- Seals the air joint between a removable dirt cup and the back wall of its bay in a vacuum station.
- Datum: axis of the 30 mm hole in the wall, which is flat around it. The seal is glued to the wall there, and stays when the cup comes out.
- Cup side: a flat spout end, 34.6 outside and 30 inside, on the same axis.
- With the cup home, the gap is 4.2 mm at one edge of the spout and 4.5 at the other, because the cup leans by 0.5°.
- The cup slides straight in and is held only by two small magnets, so the seal must push back softly.
- Suction inside, dust, room temperature; the cup comes out about monthly.
- 60,000 a year.

Small magnets can't squeeze a stiff seal, and the gap isn't parallel. Soft foam answers both, and a plain ring is die cut from sheet with no mould to pay for.

The ring is 6 mm thick. In the gap it gives way by 1.5 to 1.8 mm, which is 25 to 30%, so the wide edge still seals while the narrow one stays soft. The bore is 30 mm, level with hole and spout, so nothing stands in the air. The outside is 42 mm: that leaves 3.7 mm all round the spout's end, and a cup that sits a little aside still lands on foam.

CAD program (OpenSCAD, mm):

```openscad
// Outlet gasket.

$fn = 96;

OUTLET_D = 30;

eps = 0.01;

difference() {
    cylinder(d = OUTLET_D + 12, h = 6);
    translate([0, 0, -eps])
        cylinder(d = OUTLET_D, h = 6 + 2 * eps);
}
```
